- Takes the drive from a motor's own pinion: 10 teeth, module 0.6, 20 degrees pressure angle, 20 degrees right-hand helix, shift +0.4. Centres 17.56 mm, ratio 4.5.
- Distances from the motor face: the pinion ends at 11 to 14 mm, depending on the motor. At least 5 mm of mesh is needed.
- A cover plate ends at 5 mm; another wheel starts at 16 mm.
- Shaft: 6.02 mm seat from 9 to 15 mm, where it meets a larger pinion. No key.
- The shaft's bush has an 11 mm flange with its face at 9 mm. The boss under it widens to 13.6 mm at 6 mm. This wheel runs on that face. The shaft has 0.4 mm of end float, away from the motor.
- A neighbouring boss leaves a radius of 15.5 mm.
- 0.47 N m, 333 r/min, reversing, with 12 N of axial thrust. In grease.
- 6,000 a year.

To mesh 5 mm with a pinion that may end at 11 mm, the teeth must start at 6 mm or lower wherever the shaft floats. In one direction of drive the thrust lifts the wheel off the flange by the 0.4 mm of end float. Teeth that start at 6 mm would then mesh over 4.6 mm, which is 0.4 mm short. So they start at 5.6 mm with the wheel down on the flange, and 0.6 mm is left to the cover plate.

The bush stands in the way up to 9 mm, so the wheel hangs round it. A recess 16 mm across and 3.4 mm deep clears the boss by 1.2 mm, and its floor runs on the flange. The 8.4 mm face then uses all of a 14 mm pinion.

The ratio gives 45 teeth. They have a left-hand helix and a shift of −0.4, and the tip diameter is 29.5 mm. A 10 mm hub, 1 mm high, meets the shaft's pinion and brings the bore to 6 mm long. Pressed on with 0.02 mm of grip, it needs no key.

The tooth load is only 0.47 N m / 14.4 mm = 33 N, so hardened C45 is enough. The wheel is turned and recessed, hobbed and hardened, and then the bore is ground. More than 5 mm of rim remains between recess and tooth roots.

The model, in CadQuery:

```python
"""First wheel. z = 0 is the end of its teeth toward the motor, 5.6 mm from the motor face; z points away from the motor."""

import math
import cadquery as cq

PILOT_DEPTH = 2.5
MOTOR_PINION_REACH = 14  # at the most; the pinions of such motors end 11 to 14 from the flange
PRESSURE_ANGLE = 20
HELIX = 20  # the motor's shaft is the right-handed pinion of the first stage
FIRST_WHEEL = dict(module=0.6, teeth=45, shift=-0.4, face=8.4, backlash=0.05, helix=-HELIX)


def pitch_r(gear):
    return gear["module"] * gear["teeth"] / 2 / math.cos(math.radians(gear.get("helix", 0)))


def tip_d(gear):
    return 2 * (pitch_r(gear) + gear["module"] * (1 + gear["shift"]))


def polar(centre, radius, angle):
    return centre[0] + radius * math.cos(math.radians(angle)), centre[1] + radius * math.sin(math.radians(angle))


BUSH_FLANGE = 1.5
END_FLOAT = 0.4
COVER_T = 5
COVER_PLATE = 2.5
GEAR_GAP = 1
LEDGE_Z = PILOT_DEPTH + COVER_T
SHOULDER_Z = LEDGE_Z + BUSH_FLANGE
FIRST_WHEEL_Z = PILOT_DEPTH + COVER_PLATE + GEAR_GAP - END_FLOAT  # its rim hangs round its bush, so that the shortest motor pinion meshes over 5 even when the thrust lifts the wheel
SECOND_WHEEL_Z = MOTOR_PINION_REACH + 2 * GEAR_GAP  # it passes over the end of the motor's pinion
FIRST_PINION_Z = SECOND_WHEEL_Z - GEAR_GAP
SHAFT_CHAMFER = 0.3
FIRST_BORE = 6
FIRST_HUB_D, FIRST_HUB = 10, FIRST_PINION_Z - FIRST_WHEEL_Z - FIRST_WHEEL["face"]  # seats against the pinion
FIRST_RECESS_D, FIRST_RECESS_R, FIRST_RECESS = 16, 0.8, SHOULDER_Z - FIRST_WHEEL_Z  # its floor runs on the bush


def rise(depth, angle):
    return depth * math.tan(math.radians(angle))


def turned(profile):
    """A solid of revolution from (diameter, z) corners, about the z axis."""
    return (
        cq.Workplane("XZ")
        .polyline([(d / 2, z) for d, z in profile])
        .close()
        .revolve(360, (0, 0, 0), (0, 1, 0))
    )


def through_hole(d, z0, z1, lead):
    """A bore from z0 up to z1 with a lead-in at either end."""
    return turned([(0, z0), (d + 2 * lead, z0), (d, z0 + lead), (d, z1 - lead), (d + 2 * lead, z1), (0, z1)])


def gear_section(gear):
    """Transverse section of an involute gear, with a tooth on +x."""
    m, z, shift = gear["module"], gear["teeth"], gear["shift"]
    cos_helix = math.cos(math.radians(gear.get("helix", 0)))
    alpha = math.atan(rise(1, PRESSURE_ANGLE) / cos_helix)
    pitch, tip = pitch_r(gear), tip_d(gear) / 2
    base, root = pitch * math.cos(alpha), tip - 2.25 * m
    thickness = m / cos_helix * (math.pi / 2 + rise(2 * shift, PRESSURE_ANGLE)) - gear["backlash"]
    involute = lambda a: math.tan(a) - a
    half = lambda r: math.degrees(thickness / 2 / pitch + involute(alpha) - involute(math.acos(min(base / r, 1))))
    radii = [root + m / 4 + (tip - root - m / 4) * k / 4 for k in range(5)]
    point = lambda r, angle: polar((0, 0), r, angle)
    section = cq.Workplane("XY")
    for k in range(z):
        a, b = 360 * k / z, 360 * (k + 1) / z
        section = (
            section.spline([point(r, a - half(r)) for r in radii])
            .threePointArc(point(tip, a), point(tip, a + half(tip)))
            .spline([point(r, a + half(r)) for r in radii[::-1]])
            .threePointArc(point(root, (a + b) / 2), point(radii[0], b - half(radii[0])))
        )
    return section.close()


face = FIRST_WHEEL["face"]
twist = math.degrees(rise(face, FIRST_WHEEL["helix"]) / pitch_r(FIRST_WHEEL))
hub = cq.Workplane("XY", origin=(0, 0, face)).circle(FIRST_HUB_D / 2).extrude(FIRST_HUB)
recess = (
    cq.Workplane("XY")
    .circle(FIRST_RECESS_D / 2)
    .extrude(FIRST_RECESS)
    .faces(">Z")
    .edges()
    .fillet(FIRST_RECESS_R)
)

result = (
    gear_section(FIRST_WHEEL)
    .twistExtrude(face, twist)
    .union(hub)
    .cut(recess)
    .cut(through_hole(FIRST_BORE, FIRST_RECESS, face + FIRST_HUB, SHAFT_CHAMFER))
)
```
